On a small pipe inspection car, two suspension links on each side end in 6.4 mm balls under the body's sill; this part closes both sockets from below. Taking the middle of the sill's flat underside as datum, the ball centres lie in that face, 7 mm before and behind, and the sill above holds half sockets of 3.4 mm radius in a pad 11 mm wide and 23 mm long, solid for 10 mm. The links have 3 mm necks, point 4.6° outward in plan, swing between 11° down and 6° up, sway 5.5° each way, and push or pull with up to 72 N. The part may reach 17 mm below the face, works in water and grit, and is needed ten times a year.

The cap has to complete two half sockets exactly opposite those in the sill, so location matters more than bulk. It is sintered in PA12, sockets up, as a block of 11 x 23 x 5.2 mm.

Each seat has the sill's 3.4 mm radius, which leaves 0.2 mm round the ball. It wraps past the ball's middle to an opening 4.9 mm wide, so a pulling link can't draw out its 6.4 mm ball. From there it flares at 46°, which gives the 3 mm neck about 20° of swing.

One central 2.6 mm screw holds the cap. Its head sits in a counterbore 2.7 mm deep, clear of stones, with 2.5 mm of plastic under it. Two pips, 1.8 mm across and 3.4 mm either side of the screw, enter a hole and a slot in the sill and stop the cap from turning. The lower edges are rounded by 2 mm.

The model, in build123d:

```python
"""Sill cap."""

import math
from build123d import *

WHEELBASE = 180
MID = WHEELBASE / 2
SCREW_CLEAR = 2.9
SCREW_HEAD = 5.6
LEAD_IN = 0.3
LINK_FOOT, LINK_TOP = (29, 33, 0), (25, 83, 8)
BALL_D = 6.4
SOCKET_FLARE = 46
CAP_X = 19.5
CAP_Y = 11.5
SILL_BALL_Y = MID - LINK_TOP[1]
CAP_SEAT, CAP_T, CAP_PIP, CAP_PIP_X = 2.5, 5.2, 1.8, 3.4
SIDES = (-1, 1)
CUT = Mode.SUBTRACT


def polar(at, radius, angle):
    return at[0] + radius * math.cos(math.radians(angle)), at[1] + radius * math.sin(math.radians(angle))


def block(xs, ys, zs, r=0, along=Axis.Z, mode=Mode.ADD):
    """A box between the given faces; its edges along one axis may be rounded."""
    low, high = zip(*map(sorted, (xs, ys, zs)))
    box = Solid.make_box(*(b - a for a, b in zip(low, high)), Plane(low))
    add(box.fillet(r, box.edges().filter_by(along)) if r else box, mode=mode)


def turned(profile, plane=Plane.XY, mode=Mode.ADD):
    """A profile of (radius, height), revolved about the plane's normal."""
    with BuildSketch(Plane(plane.origin, plane.x_dir, -plane.y_dir)) as outline:
        with BuildLine():
            Polyline(*profile, close=True)
        make_face()
    return revolve(outline.sketch, Axis(plane.origin, plane.z_dir), mode=mode)


def ball_socket(at, toward):
    """The seat of a link's ball, flared toward the link so that its neck can swing."""
    way = Vector(toward).normalized()
    plane, r = Plane(at, way.cross(Vector(1, 0, 0)), way), BALL_D / 2 + 0.2
    lip, mouth = (polar((0, 0), reach, 90 - SOCKET_FLARE) for reach in (r, 10))
    with BuildSketch(Plane(at, plane.x_dir, -plane.y_dir)) as outline:
        with BuildLine():
            ThreePointArc((0, -r), (r, 0), lip)
            Polyline(lip, mouth, (0, mouth[1]), (0, -r))
        make_face()
    revolve(outline.sketch, Axis(at, way), mode=CUT)


LINK_PLAN = (LINK_TOP[0] - LINK_FOOT[0], LINK_TOP[1] - LINK_FOOT[1], 0)  # the way a right link points, seen from above


def pilot(at, d, height):
    """A spigot or pip with a lead-in, standing on z = 0."""
    turned([(0, 0), (d / 2, 0), (d / 2, height - LEAD_IN), (d / 2 - LEAD_IN, height), (0, height)], Plane((*at, 0)))


# closes two ball sockets from below, located by two pips
half = LINK_TOP[0] - CAP_X
with BuildPart() as cap:
    block((-half, half), (-CAP_Y, CAP_Y), (-CAP_T, 0), 2.5)
    fillet(cap.edges().group_by(Axis.Z)[0], 2)
    for e in SIDES:
        ball_socket((0, e * SILL_BALL_Y, 0), (-LINK_PLAN[0], e * LINK_PLAN[1], 0))
        pilot((e * CAP_PIP_X, 0), CAP_PIP, 1.5)
    with Locations(Plane((0, 0, -CAP_T), z_dir=(0, 0, -1))):
        CounterBoreHole(SCREW_CLEAR / 2, SCREW_HEAD / 2, CAP_T - CAP_SEAT)

result = cap.part
```
